This upright links the crane's eye to the tilting frame of a vacuum slab lifter. Heights count from the tilt pin, sideways sizes from the upright's middle.

- Below: two fork plates, outer faces at ±30, shoulders at height 70. Their 44 mm wide tongues reach up inside to 135.
- Top: the eye's cap sits at 735.
- It passes through a 72 × 62 mm opening in the control box.
- Rear face: a panel with M6 nuts at 500 and 640, screwed from the front.
- Front face: M5 at ±14, height 390; M4 on the middle at 413 and 483.
- A 6 mm hose and 8 mm leads run inside. They need 22 mm grommet holes in both sides at 462, and in front at 157, 8 left of the middle.

Load: 5.6 kN pull; bending of 940 N m forward and 300 sideways at height 70, zero at 866. Wet stone dust. 500 a year.

Hose and leads must run inside and plates enter from below, so this is a square tube: 60 × 60 × 5 in S355, sawn to 665 mm and drilled in a jig. The plates' faces at ±30 set the width, and 60 mm passes the box's opening with 1 mm to spare front and rear.

The front grommet hole is the weakest place: 840 N m on a section modulus of 12.9 cm³ is 65 MPa. Sideways bending adds 16 and the pull 6. S355 leaves a factor of four.

Two 16 mm holes in each side, at 92 and 118, let the tongues be plug-welded as well as welded at the end. For the panel, a 12 mm hole in the front wall lets an M6 screw and its key through, and a 6.6 mm hole in the rear wall takes the screw. The 5 mm wall is thick enough to tap for M4 and M5.

The model, in CadQuery:

```python
"""Mast."""

import cadquery as cq

MAST, MAST_WALL, MAST_R = 60, 5, 8
MAST_FROM, MAST_TO = 70, 735
MAST_PLUG = 16
MAST_PLUGS_Z = (92, 118)
LOOM_Z, LOOM_HOLE = 462, 22  # the cables' way into the mast
OUTLET_AT = (-8, 157)  # where the tilt motor's lead leaves the mast
PLATE_BOLTS_Z, ACCESS_HOLE, CLAMP_SCREWS = (500, 640), 12, [(-14, 390), (14, 390)]
CELL_Z, CELL_SCREWS = 448, [(0, -35), (0, 35)]  # the alarm's own cell, on the mast's front
CLEAR = {3: 3.4, 4: 4.5, 5: 5.5, 6: 6.6, 8: 9, 10: 11, 12: 13.5}  # ISO 273, medium


def tube(w, h, wall, r, z, length):
    outer = cq.Workplane("XY", origin=(0, 0, z)).rect(w, h).extrude(length).edges("|Z").fillet(r)
    inner = (
        cq.Workplane("XY", origin=(0, 0, z))
        .rect(w - 2 * wall, h - 2 * wall)
        .extrude(length)
        .edges("|Z")
        .fillet(r - wall)
    )
    return outer.cut(inner)


def front_holes(d, depth, places):
    """Holes that go into the mast's front at each (x, z)."""
    return cq.Workplane("XZ", origin=(0, -MAST / 2, 0)).pushPoints(places).circle(d / 2).extrude(-depth)


def side_holes(d, heights):
    """Holes through both side walls at each height."""
    return (
        cq.Workplane("YZ", origin=(-MAST / 2, 0, 0))
        .pushPoints([(0, z) for z in heights])
        .circle(d / 2)
        .extrude(MAST)
    )


plate_bolts = [(0, z) for z in PLATE_BOLTS_Z]

mast = (
    tube(MAST, MAST, MAST_WALL, MAST_R, MAST_FROM, MAST_TO - MAST_FROM)
    .cut(front_holes(5, MAST_WALL, CLAMP_SCREWS))
    .cut(front_holes(4, MAST_WALL, [(x, CELL_Z + z) for x, z in CELL_SCREWS]))
    .cut(side_holes(MAST_PLUG, MAST_PLUGS_Z))
    .cut(front_holes(CLEAR[6], MAST, plate_bolts))
    .cut(front_holes(ACCESS_HOLE, MAST_WALL, plate_bolts))
    .cut(side_holes(LOOM_HOLE, [LOOM_Z]))
    .cut(front_holes(LOOM_HOLE, MAST_WALL, [OUTLET_AT]))
)

result = mast
```
